A lid on a small aircraft is kept shut by a sliding bolt with a finger knob; with two lids on each aircraft, 120 bolts are needed a year. The datum is the middle of the knob, on the flat under the lid, with the bolt shut. Below the flat the bolt runs in a channel 8.6 mm wide and 8.4 mm deep. Above it, the lid is about 4 mm thick and has a slot 4.6 mm wide, from 11 mm ahead of the datum to 6 mm behind. The edge that it locks under lies 13.5 mm behind the datum, level with the flat. A spring of 4 mm diameter, 15 mm long when shut, starts 20 mm ahead of the datum, with its axis 4.1 mm below the flat, and pushes aft with about 2 N. The bolt must draw back 5 mm by one finger, and give way by itself when the lid is pressed down.

Five millimetres of travel have to both lock and free the lid. With its tip 16.7 mm behind the datum, the bolt reaches 3.2 mm under the edge; drawn back, it clears the edge by 1.8 mm.

The body is 8 × 8 mm, which leaves 0.6 mm of side play in the channel. Its tip is cut from below at about 60°, so pressing the lid down drives the bolt back against the spring without a hand on the knob.

The knob is 4 mm wide and 12 mm long. It stands 10 mm above the flat, so about 6 mm are left outside the lid for a finger, and its upper corners are rounded. A blind hole, 4.3 mm wide and 5 mm deep, keeps the spring's end in line.

PA12 slides dry on other plastics. Powder printing makes knob, ramp and spring seat in one piece, without supports on the sliding faces.

The model, in CadQuery:

```python
"""Catch bolt."""

import cadquery as cq

KNOB = (4, 12, 10)
BOLT, BOLT_FRONT, BOLT_TIP, BOLT_RAMP = (8, 8), -10, 16.7, 4
HOUSING_FRONT = -20
SPRING_D = 4
SPRING_FITTED = 15


def make_catch_bolt():
    """Origin: the middle of the knob, on the hatch's pad."""
    (wide, high), (knob_w, knob_long, knob_high) = BOLT, KNOB
    bolt = (  # the 60 degree ramp rides over the frame as the hatch is pressed shut
        cq.Workplane("YZ")
        .polyline([(BOLT_FRONT, -0.1), (BOLT_FRONT, -0.1 - high), (BOLT_TIP - BOLT_RAMP, -0.1 - high), (BOLT_TIP, -0.9), (BOLT_TIP, -0.1)])
        .close()
        .extrude(wide / 2, both=True)
    )
    knob = (
        cq.Workplane("XY", origin=(0, 0, -1))
        .box(knob_w, knob_long, knob_high + 1, centered=(True, True, False))
        .edges("|X and >Z")
        .fillet(2)
    )
    seat = (  # seat of the spring
        cq.Workplane("XZ", origin=(0, BOLT_FRONT, -0.1 - high / 2))
        .circle(SPRING_D / 2 + 0.15)
        .extrude(-(SPRING_FITTED + HOUSING_FRONT - BOLT_FRONT))
    )
    return bolt.union(knob).cut(seat)


result = make_catch_bolt()
```
